A small network board hangs outside the rear wall of a control unit, and this hood covers it. In mm: x from the left seen from behind, y forward from the rear wall's face (outside is negative), z up from the shelf.
- Two jacks, 16 wide and 13.3 high, at x 127.5 and 149.5, z 105.35, with mouths at y −34.
- Three 3 mm lamps at x 97.3, 103 and 108.7, z 106.5. Service button, worked with a pin, at x 114.4, z 108.
- Address switches, set from above: x 99–131, 6.7 deep round y −5.
- Tray under the board: underside z 94, M3 threads at x 101 and 114, y −26.5.
- Unit's cover: underside z 119, M3 screw at x 143, y 6.
- Rear panels: y 0–1, top edges at z 92.5 on both sides.
- The hood sticks out, so it must stand a knock from above. Room: x 92.5–162.5.

Roof, face, sides and a lower lip are folded from one piece of 1 mm stainless 304, turret punched and bent on the brake. Tumbling takes the burrs off edges that hands will touch.

The hood is 69 mm wide and its face lies at y −34, flush with the jacks. Each jack has a 17 × 14 mm window, which leaves 0.5 mm at either side. The lamps get 3.6 mm holes and the button a 2.5 mm one, so only a pin reaches it. One opening of 33 × 9.5 mm in the roof serves both address switches.

The roof runs on to y 11 under the cover and takes its screw in a drawn collar. The 12 mm lip passes under the tray and is held by two countersunk screws.

For knocks, the sides reach in to y 3.5, just 0.5 mm above the panels' edges. A blow from above lands on those edges before it can bend the roof far.

CAD program (CadQuery, mm):

```python
"""Network case."""

import cadquery as cq

T = 1                                       # sheet; every bend's inside radius is one thickness
BEND = 2 * T
RELIEF, RELIEF_DEPTH = 1.5, 3.5
TOP = 120
DECK = TOP - T
FLANGE, EDGE = 11, 6                        # flange width, screw line
COLLAR_H = {3: 1.1, 4: 1.2}
CLEAR_D = 3.6
SINK_D = 6
SINK_HOLE = 4.7
NET_TOP_SCREW = (143, EDGE)
NET_X, NET_OUT, NET_BOTTOM, NET_LIP = (93, 162), 34, 93, 12
TRAY_Z = NET_BOTTOM + T
LIP_SCREWS = [(101, -26.5), (114, -26.5)]
JACK_X, JACK_SIZE = (127.5, 149.5), (16, 13.3, 15.5)  # IEC 60603-7 jacks, eight contacts
LAMP_X, LAMP_Z, SERVICE = (97.3, 103, 108.7), 106.5, (114.4, 108)
DIP = (115, -5)
DIP_WINDOW = (33, 9.5)
NET_STANDOFF = 18
NET_FACE = TRAY_Z + NET_STANDOFF            # the network board's parts hang down from here


def block(xs, ys, zs):
    return cq.Workplane("XY", origin=(xs[0], ys[0], zs[0])).box(
        xs[1] - xs[0], ys[1] - ys[0], zs[1] - zs[0], centered=False
    )


left, right = NET_X

# the sides reach in over the panels' edges, which take a knock from above
side_span = (BEND - NET_OUT, RELIEF_DEPTH)
sides = (
    block(NET_X, side_span, (NET_BOTTOM, DECK))
    .edges("|Y and >Z").fillet(BEND)
    .cut(
        block((left + T, right - T), side_span, (NET_BOTTOM, DECK - T))
        .edges("|Y and >Z").fillet(T)
    )
)

panel_span = (left + BEND, right - BEND)
panel = (
    block(panel_span, (-NET_OUT, FLANGE), (NET_BOTTOM, DECK))
    .edges("|X and <Y").fillet(BEND)
    .cut(
        block(panel_span, (T - NET_OUT, FLANGE), (NET_BOTTOM + T, DECK - T))
        .edges("|X and <Y").fillet(T)
    )
    .cut(block(panel_span, (NET_LIP - NET_OUT, FLANGE), (NET_BOTTOM, NET_BOTTOM + T)))
)

# face and sides run on to close the corners
upright = (NET_BOTTOM + BEND, DECK - BEND)
case = sides.union(panel).union(block(NET_X, (-NET_OUT, T - NET_OUT), upright))
for x in (left, right - T):
    case = case.union(
        block((x, x + T), (T + 0.2 - NET_OUT, 0), (NET_BOTTOM, upright[1] - RELIEF))
    )

# rear face: x to the right, y up, z outward
rear = cq.Workplane("XZ", origin=(0, -NET_OUT, 0))
case = (
    case.copyWorkplane(rear)
    .pushPoints([(x, NET_FACE - JACK_SIZE[1] / 2) for x in JACK_X])
    .rect(JACK_SIZE[0] + 1, JACK_SIZE[1] + 0.7)
    .cutBlind(-T)
)
case = (
    case.copyWorkplane(rear)
    .pushPoints([(x, LAMP_Z) for x in LAMP_X])
    .hole(CLEAR_D, T)
)
case = case.copyWorkplane(rear).pushPoints([SERVICE]).hole(2.5, T)

deck = cq.Workplane("XY", origin=(0, 0, DECK))
case = case.copyWorkplane(deck).pushPoints([DIP]).rect(*DIP_WINDOW).cutBlind(-T)

# Drawn and tapped collar
case = (
    case.copyWorkplane(cq.Workplane("XY", origin=(0, 0, DECK - T)))
    .pushPoints([NET_TOP_SCREW])
    .circle((3 + T) / 2)
    .extrude(-COLLAR_H[3])
)
case = case.copyWorkplane(deck).pushPoints([NET_TOP_SCREW]).hole(3, T + COLLAR_H[3])

# seen from below, y is reversed
underside = cq.Workplane(cq.Plane((0, 0, NET_BOTTOM), (1, 0, 0), (0, 0, -1)))
case = (
    case.copyWorkplane(underside)
    .pushPoints([(x, -y) for x, y in LIP_SCREWS])
    .cskHole(SINK_HOLE, SINK_D, 90, T)
)

result = case
```
